A steel bar weighs down each half of a pool cleaning robot's debris tray. It needs a cover that holds it, also when the owner turns the tray over to rinse it. Beside the bar is the hinge of an inlet flap, whose bearings are open at the top and have to be closed too.

Datum: the bar's centre in plan; heights are from the tray's floor.
- Bar: 165 × 25 × 12 mm, 0.39 kg, lying on the floor.
- Two bosses for 3.9 mm screws at X ±93, Y 0, tops at 13.6 mm.
- Hinge bearings at X ±109.8 to ±113.4, Y 38, tops at 13.6 mm. The hinge's pivots are 4 mm across, with their axis at 11.4 mm. Just inside each bearing they carry a collar 4.9 mm across, at X ±107.6 to ±109.6, with its top at 13.85 mm.
- Wet debris lies all round; it should find few places to lodge.
- 60,000 a year.

Bosses and bearings end at the same height, so one flat plate can sit on all of them. It is 2.4 mm thick and moulded in ABS, which is enough for a bar that weighs 3.8 N when the tray is upside down.

Two arms reach from the plate over the hinge bearings. They close the slots 0.2 mm above the pivots, so the flap can't jump out, and the hinge needs no clips of its own. The pivots' collars stand 0.25 mm above the plate's underside, so the arms have to pass beside them. The flap can slide 0.4 mm sideways, as the bearings taper to X ±110.0 beside the collars, and the cover can shift 0.2 mm on its screws, 0.6 mm in all. Arms as wide as the bearings, from X ±109.8, would leave only 0.2 mm, and the flap could drag. The arms' inner edges therefore lie at X ±110.5, 0.9 mm from the collars, which leaves 0.3 mm at worst and arms 3.1 mm wide over the bearings.

A skirt surrounds the bar with 0.3 mm of room and ends 0.3 mm above the floor. It stops the bar from sliding and keeps leaves from wedging beside it. Three ribs under the plate reach down 1.6 mm and touch the bar's top; without them it would rattle between floor and plate.

Two screws hold the whole. The piece draws straight off its core, and the same one fits both halves of the tray.

CAD program (build123d, mm):

```python
"""Ballast cover."""

from functools import cache
from math import acos, sin, tan
from build123d import *

big_clear = 4.3
root_r = 0.7
wall = 2.8
tray_floor = 13
floor_z = tray_floor + wall
hinge_y = 104
lug_x = 110
lug_top = 29.4
ballast_size, ballast_y, ballast_screw_x = (165, 25, 12), 66, 93
SIDES = (-1, 1)


def sketch(plane, *corners):
    """A closed outline on a plane; a third number rounds that corner."""
    points, edges, marks = [plane.from_local_coords((c[0], c[1])) for c in corners], [], []
    for k, corner in enumerate(corners):
        p = points[k]
        if len(corner) < 3:
            marks.append((p, None, p))
            continue
        u, v = (points[k - 1] - p).normalized(), (points[(k + 1) % len(points)] - p).normalized()
        half = acos(u.dot(v)) / 2
        marks.append((p + u * (corner[2] / tan(half)), p + (u + v).normalized() * (corner[2] / sin(half) - corner[2]), p + v * (corner[2] / tan(half))))
    for (a, middle, b), following in zip(marks, marks[1:] + marks[:1]):
        edges += [Edge.make_three_point_arc(a, middle, b)] if middle is not None else []
        edges.append(Edge.make_line(b, following[0]))
    face = Face(Wire(edges))
    return face if face.normal_at().dot(plane.z_dir) > 0 else Face(Wire([edge.reversed() for edge in reversed(edges)]))


def both_sides(*corners):
    """The corners of one half, followed by their mirror images."""
    return [*corners, *((-c[0], *c[1:]) for c in reversed(corners))]


def rib(plane, u0, u1, v0, v1, start, end, lean=0.0):
    """A block along the plane's normal that is smaller by lean on each side at its end."""
    (u0, u1), (v0, v1) = sorted((u0, u1)), sorted((v0, v1))
    ends = [Wire.make_polygon([(u0 + s, v0 + s, h), (u1 - s, v0 + s, h), (u1 - s, v1 - s, h), (u0 + s, v1 - s, h)]) for h, s in ((start, 0), (end, lean))]
    return plane * Solid.make_loft(ends, ruled=True)


def inside_corners(part, where=lambda middle: True, least=40):
    """The edges at which the surface turns inward by more than the least angle; where picks among them, by their middles."""
    sides, found = {}, []
    for face in part.faces():
        for edge in face.edges():
            sides.setdefault(edge, []).append(face)
    for edge, faces in sides.items():
        if len(faces) == 2 and where(edge @ 0.5):
            first, second = (face.normal_at(edge @ 0.5) for face in faces)
            found += [edge] if first.get_angle(second) > least and first.cross(second).dot(edge % 0.5) < 0 else []
    return ShapeList(found)


XY = Plane.XY


@cache
def make_ballast_cover():
    """Built about the ballast, with its plate's underside at 0."""
    (long, wide, high), reach = ballast_size, hinge_y - ballast_y
    with BuildPart() as cover:
        # the arms' inner edges clear the collars on the flap's pivots, with room for the play of flap and cover
        arm = [(lug_x + 3.6, -wide / 2 - 3.6, 3), (lug_x + 3.6, reach + 4, 1), (lug_x + 0.5, reach + 4, 1), (lug_x + 0.5, reach - 8),
               (lug_x - 12, wide / 2 + 3.6, 5)]
        extrude(sketch(XY, *both_sides(*arm)), 2.4)
        depth = floor_z + 0.3 - lug_top
        add(rib(XY, -long / 2 - 2.6, long / 2 + 2.6, -wide / 2 - 2.6, wide / 2 + 2.6, 0, depth, 0.2) - rib(XY, -long / 2 - 0.3, long / 2 + 0.3, -wide / 2 - 0.3,
            wide / 2 + 0.3, 0, depth, -0.2))
        add([rib(XY, x - 0.9, x + 0.9, -wide / 2 - 1, wide / 2 + 1, 0, floor_z + high - lug_top) for x in (-60, 0, 60)])
        fillet(inside_corners(cover.part), root_r)
        with Locations(*((s * ballast_screw_x, 0, 2.4) for s in SIDES)):
            Hole(big_clear / 2)
    return cover.part


result = make_ballast_cover()
```
